A surgical arm's shoulder brake grips four loose steel leaves that slide on six 5 mm pins in the end of a hollow shaft. We need the piece that stops leaves and pins from wandering off; 50 a year. Measured from the shaft's end face, the last leaf ends at 9.25 mm and the pins at 9.75 mm. The pins stand on a 41 mm circle at −34° and every 60° from there. Three M3 threads in the shaft lie on the same circle at −4°, 116° and 236°, each with a 10 mm long spacer of 6 mm diameter. A cable bush for a 32 mm hole passes through the middle. The brake's caliper comes within 42 mm of the axis. The piece turns with the shaft and carries no brake torque.

Nothing pushes on this piece except a leaf or pin that creeps outward, so a flat ring is enough. It is laser-cut from 1.5 mm stainless 304 sheet and needs no further machining.

Resting on the spacers, it lies 10 mm from the shaft's end. That leaves the last leaf 0.75 mm of freedom, so the leaves can still find their own place in the caliper, and a loose pin is caught after 0.25 mm.

The pins reach out to a radius of 23 mm. An outside diameter of 56 mm covers them by 5 mm and stays 14 mm clear of the caliper. The bore is 32 mm, to suit the bush. Three 3.4 mm holes take the M3 screws, with 2.8 mm of metal left between hole and bore.

CAD program (build123d, mm):

```python
"""Sector keeper. Stands on three spacers, clear of the leaves. Z = 0 is its face on the spacers, 10 mm out from the shaft's end."""

import math
from types import SimpleNamespace as Sizes
from build123d import *

LINK_LEAN = 34
CLEAR = {2.5: 2.9, 3: 3.4, 4: 4.5, 5: 5.5, 6: 6.6}  # ISO 273
SHOULDER_BORE = 32
SECTOR = Sizes(r=68, z=54, thick=1, leaves=4, pitch=2.5, play=0.15, hub=56, first=190, last=252, bolt_r=20.5, pin=5, seat=53.25, room=10, keeper=1.5)  # seat, room: the shaft's end, and from there to the keeper


def polar(r, angle, about=(0, 0)):
    return about[0] + r * math.cos(math.radians(angle)), about[1] + r * math.sin(math.radians(angle))


def ring_of(r, count, first=0, about=(0, 0)):
    return [polar(r, first + k * 360 / count, about) for k in range(count)]


def polygon(points):
    return Face(Wire.make_polygon(points))


def turned(profile, mode=Mode.ADD):
    """Revolves corners (radius, z) about Z; a third number chamfers that corner."""
    points = []
    for before, corner, after in zip([profile[-1], *profile], profile, [*profile[1:], profile[0]]):
        here = Vector(*corner[:2])
        points += [here + (Vector(*other[:2]) - here).normalized() * corner[2] for other in (before, after)] if len(corner) > 2 else [here]
    revolve(Plane.XZ * polygon(points), Axis.Z, mode=mode)


UP = (0, 0, 1)
FROM_TOP = (Align.CENTER, Align.CENTER, Align.MAX)


def at(points, z):
    return [(x, y, z) for x, y in points]


def mouths(spots, way):
    """Places on a face, with Z pointing out of it."""
    return [Location(Plane(spot, z_dir=way)) for spot in spots]


def holes(spots, way, *steps):
    with Locations(*mouths(spots, way)):
        for d, depth in steps:
            Cylinder(d / 2, depth, align=FROM_TOP, mode=Mode.SUBTRACT)


def tube(bore, d, z0, z1, edge=0, mode=Mode.ADD):
    edge = (edge,) if edge else ()
    turned([(bore / 2, z0), (d / 2, z0, *edge), (d / 2, z1, *edge), (bore / 2, z1)], mode)


def sector_bolts(turn=-LINK_LEAN):
    return ring_of(SECTOR.bolt_r, 3, turn + 30)


with BuildPart() as part:
    tube(SHOULDER_BORE, SECTOR.hub, 0, SECTOR.keeper)
    holes(at(sector_bolts(), SECTOR.keeper), UP, (CLEAR[3], SECTOR.keeper))

result = part.part
```
